- Carries the type and serial number of a door lock, readable from below, and shows whether the screw beneath it has been touched.
- Datum: the middle of the lock's lamp face, x to the left, and the back edge of that face for height.
- The face is flat anodised aluminium, 25 mm high, with edges rounded by 0.4 mm.
- The screw lies flush at x 100 mm, height 13 mm, in a countersink 9.4 mm wide.
- A lamp rim 8 mm wide stands at x 35 mm; the next screw is at x 200 mm.
- Wiped now and then; dry rooms, warm surface.
- 20,000 a year.

To show tampering, the label has to stick both to the screw head and to the metal all round it. At 38 x 16 mm, centred at x 98 mm and height 12 mm, it covers the 9.4 mm countersink with at least 2.3 mm to spare, and leaves most of its length for print. It also stays 4 mm or more inside the face's long edges, so it never bends over their rounding.

Polyester film 0.1 mm thick stands wiping and a warm surface better than paper, and lies almost flush. But plain polyester is tough: it can be peeled off whole and stuck back, and then it doesn't show that the screw has been touched. So the label is of tamper-evident polyester, also 0.1 mm thick, which splits when lifted and leaves a lasting "VOID" pattern. After a repair that turns the screw, the lock needs a new label with the same serial number. A steel-rule die cuts it with corners of 1 mm radius, because square corners lift first when the face is wiped.

The part in FreeCAD (millimetres):

```python
"""Label of tamper-evident polyester film, seen from its printed side.

The origin is the middle of the glued side, which lies at x 98 and height 12 on the lock's face.
Here x runs to the right, against the lock's x; y runs with the height.
"""

import FreeCAD as App
import Part
from FreeCAD import Vector

LABEL_L = 38
LABEL_H = 16
LABEL_R = 1
LABEL_T = 0.1

label = Part.makeBox(LABEL_L, LABEL_H, LABEL_T, Vector(-LABEL_L / 2, -LABEL_H / 2, 0))
upright = [e for e in label.Edges if abs(e.tangentAt(e.FirstParameter).z) > 0.99]
result = label.makeFillet(LABEL_R, upright)

Part.show(result)
```
